Behind a rack panel, 24 cables at 18.5 mm pitch must each be held by a 2.5 mm tie, 30 N in all, with a 50 N tug on any one rearward or sideways. From the middle of the face's lower edge, the panel offers a lower flange, top at z = 1.5 mm and 10 mm deep, with holes for M2.5 screws from below at x = ±208 and ±218, 5.5 mm back; an upper flange at z = 42.2 to 43.7 with end notches, rear wall 4.7 mm back, spanning x = ±222.5 to ±224.25; and face slots in front of them, 2 mm wide from x = ±222.5. Above z = 10 mm, modules fill the width to x = ±222 and need free room to 50 mm back, a frame leaves the space below z = 4.9 mm free beyond x = ±203, and limits are 450 mm width, 105 mm depth; 30,000 a year, removable by screwdriver, indoors.

Only about 3 mm is left beside each end module, so the arms are plain 1.5 mm sheet, outer faces at x = ±224.25. Arms, web and shelf are one DC01 steel blank, which saves joints.

Cable weight and tug pull an arm rearward at the top with up to 38 N. A hook in the notch takes this on its full 1.5 mm thickness, and its nose in the face slot stops the arm from spreading. Below, a foot folded inward takes two screws, which keep the arm from swivelling.

The web stands 58.5 mm back, clear of the modules, and the shelf ends at 92 mm. Each tie window leaves a tongue with a neck 3.5 mm long and a 7 mm head that holds the tie. Beads stiffen the corners between arms and web.

A progressive die cuts the blank and folds the feet; a forming die does the rest. Its stroke is tilted by 4 degrees to pass over the feet, so lower edges and beads slope alike. Black powder finishes it, threads masked.

The model, in CadQuery:

```python
"""Cable shelf. Feet, arms, web and shelf, folded from one blank. Origin at the middle of the face's lower edge."""

import cadquery as cq

SHEET = 1.5
BEND_IN = 1
BEND_OUT = BEND_IN + SHEET
PUNCH_R = 0.75                          # corners of the trimmed outlines; catching edges stay square
POWDER = 0.06                           # on the front plate and the shelf
SEATED = 2 * POWDER                     # between bare faces whose coats bear on each other
PLAY = 0.2                              # a side, round the plated frame
SLACK = 0.5                             # opposite a seated face: two coats and the dies' scatter
HEIGHT = 43.7
PORTS, PORT_PITCH = 24, 18.5
PANEL_DEPTH = 10
FOLD_L = 445
NOTCH_Y = 4.7                           # rear wall of the notches; the arms hook into the upper two
RELIEF_W = 2
SCREW_Y = 5.5
SCREW_D = 2.5
FOOT_XS = [-218, -208, 208, 218]        # two in each foot of the shelf, which keep the arm from swivelling
DEPTH = 92
ARM_X = (FOLD_L + RELIEF_W + SHEET) / 2     # outer face of an arm, which stands in line with the reliefs
ARM_BOTTOM, ARM_TOP = 0.7, 40.5         # at the web; and under the upper flange, where the arm needs room to tip
HEEL = (17, 3.7)                        # the lower edge falls from here to the web, along the die's stroke
FALL = 4                                # that stroke's angle, which the beads follow
CREST, SLOPE_R = (16, 42), 3            # where the arm's sloping upper edge begins
CORNER_Z = 14                           # its height at the web
FORK_Y, FORK_H = 9, 22                  # the gap between an arm's two prongs
PRONG_Y = SHEET + SLACK                 # the upper prong's shoulder, which the face stops when the shelf is lifted
HOOK_Y = NOTCH_Y - SEATED               # rear edge of the hook, which bears on its notch with its whole thickness
NOSE_Y, NOSE_H = 0.2, 1.7               # the hook's nose, which the ear keeps from spreading
FOOT_Y, FOOT_Z = (BEND_OUT + PLAY, 13), SHEET + SEATED      # the foot, folded inward onto the lower flange
FOOT_X, TOE_Y = 204.5, 8.5              # its tip, and the rear edge there
WEB_Y = 60                              # rear face of the web
SHELF_Z, SHELF_L, SHELF_R = 13, 442, 5
FOLD_Z = SHELF_Z - BEND_OUT             # where the web turns into the shelf
WEB_TOP = FOLD_Z - PUNCH_R              # in the relief between the shelf and an arm
TIE_W, TIE_L, TIE_Y = 12.5, 12, 75.5    # tie windows, and their front edge
TONGUE_NECK, TONGUE_HEAD, TIE_R = (3.5, 3.5), (7, 3.5), 0.8
BEAD_Z, BEAD_R, BEAD_H = 5.2, 1.8, 1.2  # a round bead runs from each arm through the corner into the web
BEAD_Y, BEAD_X = 44, 217                # its ends


def mirrored(half):
    """All corners of a symmetric outline, from those on its +x side."""
    return half + [(-x, *rest) for x, *rest in reversed(half)]


def rounded(corners):
    """A face from its corners, (x, y) or (x, y, radius)."""
    outline = cq.Sketch().polygon([corner[:2] for corner in corners + corners[:1]])
    for x, y, radius in (corner for corner in corners if len(corner) == 3):
        outline.reset().vertices(cq.selectors.NearestToPointSelector((x, y, 0))).fillet(radius)
    return outline.reset()


def fold():
    """Section of a right-angled fold about the origin, from -x round to +y."""
    return (
        cq.Sketch()
        .circle(BEND_OUT)
        .circle(BEND_IN, mode="s")
        .push([(-BEND_OUT / 2, BEND_OUT / 2)])
        .rect(BEND_OUT, BEND_OUT, mode="i")
        .reset()
    )


def beads(radius):
    """Two rods with round ends along the middle lines of the beads, which lie just outside the sheet."""
    x, y = ARM_X + BEAD_R - BEAD_H, BEAD_R - BEAD_H
    ends = (x, BEAD_Y - WEB_Y), (BEAD_X, y)
    bend = BEAD_R + BEND_OUT
    path = (
        cq.Workplane("XY")
        .moveTo(*ends[0])
        .lineTo(x, y - bend)
        .tangentArcPoint((x - bend, y), relative=False)
        .lineTo(*ends[1])
    )
    return (
        cq.Workplane("XZ", origin=(*ends[0], 0))
        .circle(radius)
        .sweep(path)
        .union(cq.Workplane("XZ", origin=(*ends[0], 0)).sphere(radius, angle1=0))
        .union(cq.Workplane("ZY", origin=(*ends[1], 0)).sphere(radius, angle1=0))
        .mirror("YZ", union=True)
        .rotate((0, 0, 0), (1, 0, 0), -FALL)
        .translate((0, WEB_Y, BEAD_Z))
    )


FORK_TOP, FORK_BOTTOM = (HEIGHT + FORK_H) / 2, (HEIGHT - FORK_H) / 2
ANKLE_Z = FOOT_Z + BEND_OUT             # where the foot's fold begins
ARM_UPPER = [(*CREST, SLOPE_R), (PANEL_DEPTH + BEND_IN, ARM_TOP, SLOPE_R),
             (HOOK_Y, ARM_TOP, PUNCH_R), (HOOK_Y, HEIGHT), (NOSE_Y, HEIGHT, PUNCH_R), (NOSE_Y, HEIGHT - NOSE_H, PUNCH_R),
             (PRONG_Y, HEIGHT - NOSE_H - SLACK, PUNCH_R), (PRONG_Y, FORK_TOP, PUNCH_R), (FORK_Y, FORK_TOP, PUNCH_R)]
ARM_LOWER = [(FORK_Y, FORK_BOTTOM, PUNCH_R), (FOOT_Y[0], FORK_BOTTOM, PUNCH_R)]
ARM_HEEL = [(y, ANKLE_Z + BEND_IN, PUNCH_R) for y in (FOOT_Y[1], FOOT_Y[1] + RELIEF_W)] + [(*HEEL, PUNCH_R)]
(NECK_W, NECK_L), (TEE_W, TEE_L) = TONGUE_NECK, TONGUE_HEAD
TIE = mirrored([(x, y, TIE_R) for x, y in [(TEE_W / 2, NECK_L + TEE_L), (TEE_W / 2, NECK_L), (NECK_W / 2, NECK_L),
                                           (NECK_W / 2, 0), (TIE_W / 2, 0), (TIE_W / 2, TIE_L)]])

ridges, grooves = beads(BEAD_R + SHEET), beads(BEAD_R)

# web and arms: a channel from above, with a bead pressed inward round each corner, trimmed to the arm's outline
room = (
    cq.Workplane("XY")
    .box(2 * (ARM_X - SHEET), WEB_Y - SHEET, HEIGHT, centered=(True, False, False))
    .edges("|Z and >Y")
    .fillet(BEND_IN)
)
arms = (
    cq.Workplane("YZ")
    .placeSketch(rounded([(WEB_Y, CORNER_Z), *ARM_UPPER, *ARM_LOWER, (FOOT_Y[0], ANKLE_Z), (FOOT_Y[1], ANKLE_Z),
                          *ARM_HEEL, (WEB_Y, ARM_BOTTOM)]))
    .extrude(ARM_X, both=True)
)
shelf = (
    cq.Workplane("XY")
    .box(2 * ARM_X, WEB_Y, HEIGHT, centered=(True, False, False))
    .edges("|Z and >Y")
    .fillet(BEND_OUT)
    .cut(room.cut(ridges))
    .cut(grooves)
    .intersect(arms)
)

# feet
ankle = (
    cq.Workplane("XZ", origin=(ARM_X - BEND_OUT, FOOT_Y[0], ANKLE_Z))
    .transformed(rotate=(0, 0, 180))
    .placeSketch(fold())
    .extrude(FOOT_Y[0] - FOOT_Y[1])
)
feet = (
    cq.Workplane("XY", origin=(0, 0, FOOT_Z))
    .placeSketch(rounded([(ARM_X - BEND_OUT, FOOT_Y[1]), (FOOT_X, TOE_Y, PUNCH_R),
                          (FOOT_X, FOOT_Y[0], PUNCH_R), (ARM_X - BEND_OUT, FOOT_Y[0])]))
    .extrude(SHEET)
    .union(ankle)
    .mirror("YZ", union=True)
    .pushPoints([(x, SCREW_Y) for x in FOOT_XS])
    .circle(SCREW_D / 2)
    .cutThruAll()
)

# the web ends at the shelf's fold, with a relief beside each arm
opening = (
    cq.Workplane("XZ")
    .moveTo(0, HEIGHT)
    .lineTo(ARM_X - SHEET, HEIGHT)
    .lineTo(ARM_X - SHEET, FOLD_Z)
    .tangentArcPoint((ARM_X - SHEET - PUNCH_R, WEB_TOP), relative=False)
    .lineTo(SHELF_L / 2 + PUNCH_R, WEB_TOP)
    .tangentArcPoint((SHELF_L / 2, FOLD_Z), relative=False)
    .lineTo(0, FOLD_Z)
    .close()
    .extrude(-WEB_Y)
    .mirror("YZ", union=True)
)

# shelf, with a tie point behind each port
shelf_fold = (
    cq.Workplane("YZ", origin=(0, WEB_Y + BEND_IN, FOLD_Z))
    .placeSketch(fold())
    .extrude(SHELF_L / 2, both=True)
)
tie = cq.Workplane("XY").placeSketch(rounded(TIE)).extrude(-SHEET).val()
ties = (
    cq.Workplane("XY", origin=(0, TIE_Y, SHELF_Z))
    .rarray(PORT_PITCH, 1, PORTS, 1)
    .eachpoint(lambda loc: tie.moved(loc), True)
)
plate = (
    cq.Workplane("XY", origin=(0, 0, SHELF_Z))
    .placeSketch(rounded(mirrored([(SHELF_L / 2, WEB_Y + BEND_IN), (SHELF_L / 2, DEPTH, SHELF_R)])))
    .extrude(-SHEET)
    .cut(ties)
)

result = shelf.cut(opening).union(feet).union(shelf_fold).union(plate)
```
